- Links the two hinge screws on which a folding wheelchair seat turns, and keeps the seat's side plates from wandering inwards.
- Datum: middle of the chair, on the hinge axis.
- Outer faces of the backrest plates at ±226 mm. A shoulder screw enters from each: 12 mm shank, 26.5 long, then 2 mm of relief and 12 mm of M8 thread.
- The seat's side plates turn on these shanks, their inner faces at ±200 mm; they must stay free. Their bushes sit in 14 mm holes, chamfered to 15 mm at the mouth.
- Up to 910 N across each hinge, when the user sits on the front edge; it acts 15 mm inside the middle of the backrest plate.
- Free room: 30 mm all round the axis. Yearly need: 300.

The screws' shoulders end at 226 − 26.5 = 199.5 mm from the middle, so the bar is 399 mm long. Each seat plate keeps 0.5 mm of play against it.

It must be thicker than the 15 mm mouth of the seat plate's hole, so that its end face takes the shoulder and stops the seat plate. I take 18 mm round 6061 bar, which leaves 5 mm of wall round the M8 thread. The load is modest: 910 N × 15 mm is 13.7 Nm, or about 24 MPa in the solid bar.

The bar is sawn to length, drilled and tapped at both ends, with no turning on its outside. The threads are 16 mm deep, so the screw's 14 mm of relief and thread never reach the bottom before the shoulder seats. It lies well inside the free room, and is anodised.

The model, in build123d:

```python
"""Pivot bar."""

import math
from functools import cache
from build123d import *

RIGHT, LEFT = SIDES = (-1, 1)
PITCH = {2: 0.4, 3: 0.5, 4: 0.7, 5: 0.8, 6: 1.0, 8: 1.25, 10: 1.5, 12: 1.75}
CORE = {2: 1.6, 3: 2.5, 4: 3.3, 5: 4.2, 6: 5.0, 8: 6.8}
PLATE = 10
THIN_PLATE = 6
THICK_PLATE = 12
LINK_Y = 250
CHEEK_IN = LINK_Y - THICK_PLATE / 2 - THIN_PLATE
BACK_OUT = CHEEK_IN - THICK_PLATE
BACK_IN = BACK_OUT - THICK_PLATE
SEAT_SPACER = 3
SEAT_OUT = BACK_IN - 1 - SEAT_SPACER
SEAT_IN = SEAT_OUT - PLATE
PIVOT_BAR_D = 18
PIVOT_BAR_L = 2 * SEAT_IN - 1
PIVOT_THREAD = 16
SUBTRACT = Mode.SUBTRACT


def outline(*corners):
    """A face through corners (x, y) or (x, y, radius)."""
    if sum(a[0] * b[1] - a[1] * b[0] for a, b in zip(corners, corners[1:] + corners[:1])) < 0:
        corners = corners[::-1]
    spots = [Vector(c[0], c[1]) for c in corners]
    ends = []
    for k, (spot, corner) in enumerate(zip(spots, corners)):
        back, ahead = (spots[k - 1] - spot).normalized(), (spots[(k + 1) % len(spots)] - spot).normalized()
        radius, half = corner[2] if len(corner) > 2 else 0, math.radians(back.get_angle(ahead)) / 2
        reach = radius / math.tan(half)
        ends.append((spot + back * reach, spot + (back + ahead).normalized() * (radius / math.sin(half) - radius), spot + ahead * reach) if radius else (spot, None, spot))
    edges = []
    for (_, _, last), (start, middle, end) in zip(ends[-1:] + ends, ends):
        if (start - last).length > 1e-6:
            edges.append(Edge.make_line(last, start))
        if middle is not None:
            edges.append(Edge.make_three_point_arc(start, middle, end))
    return Face(Wire(edges))


def tapped(size, depth):
    """A blind thread down from the origin, drilled three pitches deeper."""
    core, end = CORE[size] / 2, depth + 3 * PITCH[size]
    return Solid.revolve(Plane.XZ * outline((0, 0), (size / 2, 0), (size / 2, -depth), (core, -depth), (core, -end), (0, -end - 0.6 * core)), 360, Axis.Z)


def toward(at, way):
    return Location(Plane(origin=at, z_dir=way))


def round_bar(d, length, thread, depth):
    with BuildPart() as part:
        Cylinder(d / 2, length)
        with Locations(*(toward((0, 0, side * length / 2), (0, 0, side)) for side in SIDES)):
            add(tapped(thread, depth), mode=SUBTRACT)
    return part.part


@cache
def make_pivot_bar():
    return round_bar(PIVOT_BAR_D, PIVOT_BAR_L, 8, PIVOT_THREAD)


result = make_pivot_bar()
```
